On the deck of a laboratory syringe pump, something must hold the far ends of two guide rods and the tail of the lead screw between them; 400 are needed a year. The rods are 8 mm thick, lie 63.5 mm either side of the screw with all axes 11.5 mm above the deck, and reach 13 mm past the part's inner face, while the screw carries a bearing 13 mm outside and 5 mm wide that starts at that face and must stay free to move lengthwise. Each rod pushes sideways with up to 52 N, the 1.5 mm steel deck offers 26 mm behind the inner face and has two 4.5 mm holes 45 mm either side of the screw and 10.5 mm behind that face, and spilled liquid must not get through them.

The loads are small: 52 N on 8 × 13 mm of bore is 0.5 MPa. Aluminium 6061-T6 is ample, and a milled, anodised block suits 400 a year without tooling.

The block is 162 mm long and 21 mm square, with its two top corners rounded to 6 mm. The rod bores are 14 mm deep, so the rods end 1 mm short of the bottom and never set the block's position. The bearing seat is 7 mm deep for a 5 mm bearing, which leaves 2 mm of float.

All three bores open from the inner face and are blind, so drips find no way through. The block is held from below by M4 screws in threads 10 mm deep. Round each thread a recess of 8.2 × 1.15 mm takes a 1.5 mm thick O-ring and squeezes it by 0.35 mm against the deck.

The model, in OpenSCAD:

```openscad
// End block.

$fn = 96;

BLOCK_W = 162;
AXIS_Z = 11.5;
END_T = 21;
END_H = 21;
END_R = 6;
ROD_D = 8;
ROD_Y = 63.5;
ROD_BORE = 14;
END_SCREWS = [for (y = [-45, 45]) [-END_T / 2, y, 0]];
SEAL_SEAT = [8.2, 1.15];
TAIL_BEARING = [6, 13, 5];
TAIL_SEAT = 7;
PITCH = [[3, 0.5], [4, 0.7], [5, 0.8], [6, 1], [8, 1]];
TAP_DEPTH = 10;
SIDES = [-1, 1];
eps = 0.01;


module right(x, y = 0, z = 0) {
    translate([x, y, z]) rotate([90, 0, 90]) children();
}

module below(at) {
    translate(at) rotate([180, 0, 0]) children();
}

module bore(d, depth) {
    translate([0, 0, -depth]) cylinder(d = d, h = depth + eps);
}

module tapped(d, depth) {
    pitch = lookup(d, PITCH);
    bore(d, depth);
    bore(d - pitch, depth + 3 * pitch);
}

module block_outline(top, radius) {
    hull() {
        translate([-BLOCK_W / 2, 0]) square([BLOCK_W, top - radius]);
        for (s = SIDES)
            translate([s * (BLOCK_W / 2 - radius), top - radius]) circle(radius);
    }
}


difference() {
    right(-END_T) linear_extrude(END_T) block_outline(END_H, END_R);

    for (s = SIDES)
        right(0, s * ROD_Y, AXIS_Z) bore(ROD_D, ROD_BORE);

    // the tail bearing floats in its seat
    right(0, 0, AXIS_Z) bore(TAIL_BEARING[1], TAIL_SEAT);

    for (at = END_SCREWS)
        below(at) {
            tapped(4, TAP_DEPTH);
            bore(SEAL_SEAT[0], SEAL_SEAT[1]);
        }
}
```
